The thumb's linkage on a hand exoskeleton stands on this part, which hangs from a hinge beside the hand. The datum is the hinge axis, 5 mm above the part's upper face, at the middle of the fixed knuckle. The moving hinge leaf has M3 screws 10 mm along the axis, 8 and 16 mm out from it. The linkage base has M2 screws 20.3 mm back along the axis and 19 mm out, and 9.6 mm back and 16.8 mm out. A small tongue takes an M3 screw 21 mm along and 22.5 mm out. The hand's own plate ends 4.5 mm on the other side of the axis, and the hinge is set over 20°. A rope pulls the linkage's lever with up to 31 N, 57 mm above the upper face. A 20 mm strap holds the thumb against a foam pad underneath. Twenty a year.

Everything here bolts to one plane, so a flat plate will do: copolyester sheet, cut to outline, then drilled and countersunk from the skin side so that the screw heads lie flush under the pad.

Thickness comes from the rope. It bends the plate with 31 × 57 = 1770 N mm between linkage and hinge. Both stand inward of the strap slot, so the bend passes through the strip between the slot and the inner edge, about 22 mm wide, and at 4 mm thickness the section modulus is 22 × 4² / 6 = 59 mm³. That gives roughly 30 MPa. This plastic yields at about 50 MPa, so the plate holds, with a margin of 1.7.

The outline is about 55 x 50 mm with rounded corners, since it lies against the hand. Its inner edge stays 4 mm out from the hinge axis, clear of the hand's plate over the hinge's range. A 22 x 3 mm slot, turned 12° to lie along the linkage, lets the 20 mm strap pass through the plate, so the strap needs no separate anchor.

CAD program (OpenSCAD, mm):

```openscad
// Thumb plate. Its upper face is z = 0; the hinge axis runs along x, 5 mm above the origin, and the plate lies out from it toward -y.

$fn = 96;
eps = 0.5;

THUMB_T = 4;
M2_HOLE = 2.4;
M3_HOLE = 3.4;
SUNK = [[2, 4.6], [3, 6.8]];  // countersinks for ISO 10642: on the skin side the heads lie flush under whole pads
BASE_SCREWS = [1, 12];
BASE_SCREW_Z = 20.7;
LEAF_W = 9;
LEAF_SCREWS = [8, 16];
FRICTION_T = 1;
THUMB_AT = [-17, -39.5];
THUMB_TURN = 12;
TONGUE_SCREW = [21, -22.5];
THUMB_STRAP_AT = 0;
THUMB_STRAP_W = 20;
THUMB_STRAP_SLOT = 8.5;  // beside the crank

LEAF_X = LEAF_W + FRICTION_T;

function unit(v) = v / norm(v);
function xy(p) = [p[0], p[1]];

// The arc of radius r that rounds corner p between its neighbours.
function corner(before, p, after, r) =
    let (
        a = unit(before - p),
        b = unit(after - p),
        half = acos(a * b) / 2,
        middle = unit(a + b),
        centre = p + middle * r / sin(half),
        facing = atan2(-middle[1], -middle[0]),
        sweep = sign(cross(b, a)) * (180 - 2 * half),
        steps = max(2, ceil($fn * abs(sweep) / 360))
    )
    [for (i = [0:steps])
        let (t = facing + sweep * (i / steps - 0.5))
        centre + r * [cos(t), sin(t)]];

// A face with straight sides; the third number rounds that corner.
module outline(points) {
    n = len(points);
    polygon([for (k = [0:n - 1])
        each corner(xy(points[(k + n - 1) % n]), xy(points[k]), xy(points[(k + 1) % n]), points[k][2])]);
}

module thumb_on_plate() {
    translate(THUMB_AT) rotate(THUMB_TURN) children();
}

function clearance(d) = lookup(d, [[2, M2_HOLE], [3, M3_HOLE]]);

// Countersunk hole through a sheet, its head at z = 0.
module sunk(d, depth) {
    hole = clearance(d);
    head = lookup(d, SUNK);
    rotate_extrude()
        polygon([
            [0, eps],
            [head / 2 + eps, eps],
            [hole / 2, (hole - head) / 2],
            [hole / 2, -depth - eps],
            [0, -depth - eps]
        ]);
}

module in_thumb_plate(at, d) {
    translate([at[0], at[1], -THUMB_T]) rotate([180, 0, 0]) sunk(d, THUMB_T);
}

module thumb_plate_face() {
    difference() {
        outline([
            [-30.5, -13, 5],
            [-22, -6, 5],
            [0, -4, 20],
            [23, -4, 3],
            [25.5, -19, 10],
            [24, -44, 6],
            [-21.5, -55, 5]
        ]);
        thumb_on_plate()
            translate([THUMB_STRAP_AT + THUMB_STRAP_W / 2, THUMB_STRAP_SLOT])
                offset(r = 1) offset(delta = -1)
                    square([THUMB_STRAP_W + 2, 3], center = true);
    }
}

difference() {
    translate([0, 0, -THUMB_T])
        linear_extrude(THUMB_T) thumb_plate_face();
    thumb_on_plate()
        for (x = BASE_SCREWS) in_thumb_plate([x, BASE_SCREW_Z], 2);
    for (y = LEAF_SCREWS) in_thumb_plate([LEAF_X, -y], 3);
    in_thumb_plate(TONGUE_SCREW, 3);
}
```
